Inside a tailstock block, this part guides a sliding quill and backs up its clamp. Measure from the block's front face.
- Block: aluminium, 32 mm bore, 96 mm long. A circlip occupies the bore up to 3 mm; a cap closes it at 96 mm.
- Quill: steel, 19.97 mm, with a keyway on its underside. Fully out, its rear end is at 55.5 mm and the centre's tip 67 mm ahead of the block.
- Rod wiper 20 x 28 x 4 at the front.
- At 49.5 mm a 6.2 mm pad presses on the quill from the side, and an M5 dog screw enters from below. The block's hole is clear of that screw, so its thread must be here; a nut under the block locks it.
- 100 N across the centre's tip.
- Hand-fed, little oil, some dust. 2,000 a year.

A clamp pushing sideways and a keyed quill both want a plain, continuous bore. Cast iron slides well on steel with little oil. It is turned, drilled, then ground inside and out.

The sleeve is 92.5 mm long, from the circlip almost to the cap. Its outside is 32.03 mm, a press fit in the block. The 20 mm bore gives the quill 0.03 mm of play before pressing, which closes it slightly.

A 28 mm counterbore, 4 mm deep, holds the wiper, so guiding starts at 7 mm. Fully out, the quill still has 48.5 mm in the bore. The mouth then carries 100 x (74 + 48.5) / 48.5 = 253 N.

The wall is 6 mm. That gives the dog screw 6 mm of thread and encloses the 5.5 mm long pad in a 6.4 mm cross hole.

CAD program (OpenSCAD, mm):

```openscad
/*
Quill sleeve. z = 0 is its front end, 3 mm behind the block's front face; the pad is on +x and -y points down.

BLOCK_CLIP_X and CLAMP_X count from the block's middle, 48 mm behind that face.
*/

$fn = 96;

LEAD_IN = 0.5;
BORE_LEAD_IN = 0.3;
CLIP_GROOVE_W = 1.3;
PRESS_FIT = 0.03;
BLOCK_BORE = 32;
BLOCK_CLIP_X = -46.3;
CLAMP_X = 1.5;
SLEEVE_BORE = 20;  // one plain bore guides the quill and takes the clamp's thrust
SLEEVE_L = 92.5;
WIPER = [20, 28, 4];
SLEEVE_X = BLOCK_CLIP_X + CLIP_GROOVE_W;
DOG_D = 5;
PAD_HOLE = 6.4;

CLAMP_Z = CLAMP_X - SLEEVE_X;

// Half section of the sleeve, as (r, z), with a lead-in on each edge.
module section() {
    r_out = (BLOCK_BORE + PRESS_FIT) / 2;
    r_wiper = WIPER[1] / 2;
    r_bore = SLEEVE_BORE / 2;

    polygon([
        [r_out - LEAD_IN, 0],
        [r_out, LEAD_IN],
        [r_out, SLEEVE_L - LEAD_IN],
        [r_out - LEAD_IN, SLEEVE_L],
        [r_bore + BORE_LEAD_IN, SLEEVE_L],
        [r_bore, SLEEVE_L - BORE_LEAD_IN],
        [r_bore, WIPER[2] + BORE_LEAD_IN],
        [r_bore + BORE_LEAD_IN, WIPER[2]],
        [r_wiper, WIPER[2]],
        [r_wiper, BORE_LEAD_IN],
        [r_wiper + BORE_LEAD_IN, 0]
    ]);
}

module sleeve() {
    difference() {
        rotate_extrude() section();

        // pad hole
        translate([0, 0, CLAMP_Z])
            rotate([0, 90, 0])
                cylinder(d = PAD_HOLE, h = BLOCK_BORE);

        // dog hole
        translate([0, 0, CLAMP_Z])
            rotate([90, 0, 0])
                cylinder(d = DOG_D, h = BLOCK_BORE);
    }
}

sleeve();
```
